A motor under a laboratory hotplate spins a magnet, and this part joins the two. Heights are measured up from the motor's mounting face.

- Shaft: Ø6, ending at 18.5, with a flat 2.5 from its axis from 8 upward.
- A steel disc, 3 thick, must rest at height 22 exactly, since that sets the magnet's gap. Its hole is Ø10.1 with two flats 8.1 apart.
- The magnet lies on the disc. Its recess has the same form, Ø10.15 and 8.15 across flats, 2.8 deep.
- An M4 screw comes down through the magnet on the axis; its tip reaches height 21.
- Torque up to 100 N mm, at 1,400 rpm and about 100 °C.
- A fixed boss below reaches height 7. Stay within Ø30, clear of screw heads round it.
- It must come off for service.
- 8,000 a year.

Height and concentricity matter most, so the hub is turned from 6061 aluminium bar, with spigot and axial thread made in one chucking and the bore, from the other end, in a second that is trued to the spigot. Aluminium is also non-magnetic and doesn't draw flux down from the disc.

The body is Ø24 × 14, from height 8 to 22, which clears the boss by 1 mm. The Ø6 bore is 10.5 deep and seats on the shaft's end, so the 3.5 mm between its floor and the disc's seat sets the magnet's height.

An M4 set screw, 7.5 mm above the lower face, bears on the shaft's flat, so the drive doesn't rest on friction alone.

The spigot is Ø10 with flats milled 8 apart. It centres and drives both disc and magnet, so the central screw only clamps. At 5.5 mm high it passes the disc and enters the magnet by 2.5 mm, 0.3 short of the recess's floor. The M4 thread on the axis gives the screw 6.5 mm of engagement.

The model, in OpenSCAD:

```openscad
// Hub. z = 0 is its lower face, 8 above the motor's mounting face.
// SHAFT_TOP, HUB_Z and SET_SCREW_Z are heights above the bench, where the mounting face lies at 49.

$fn = 96;

SHAFT_D = 6;
SHAFT_TOP = 67.5;
HUB_D = 24;
HUB_Z = 57;
HUB_H = 14;
SET_SCREW_Z = 64.5;
HUB_BORE = SHAFT_TOP - HUB_Z;  // the hub seats on the shaft's end
SPIGOT_D = 10;  // centres and drives yoke and magnet
SPIGOT_AF = 8;
SPIGOT_H = 5.5;
CHAMFER = 0.5;
HOLE_R = 2;
eps = 0.01;

module spigot() {
    intersection() {
        circle(d = SPIGOT_D);
        square([2 * SPIGOT_D, SPIGOT_AF], center = true);
    }
}

module hub() {
    difference() {
        union() {
            rotate_extrude()
                polygon([
                    [0, 0],
                    [HUB_D / 2 - CHAMFER, 0],
                    [HUB_D / 2, CHAMFER],
                    [HUB_D / 2, HUB_H],
                    [0, HUB_H]
                ]);
            translate([0, 0, HUB_H - eps])
                linear_extrude(SPIGOT_H + eps)
                    spigot();
        }
        translate([0, 0, -eps])
            cylinder(d = SHAFT_D, h = HUB_BORE + eps);
        translate([0, 0, -eps])
            cylinder(r = HOLE_R, h = HUB_H + SPIGOT_H + 2 * eps);
        translate([0, 0, SET_SCREW_Z - HUB_Z])
            rotate([0, 90, 0])
                cylinder(r = HOLE_R, h = HUB_D);
    }
}

hub();
```
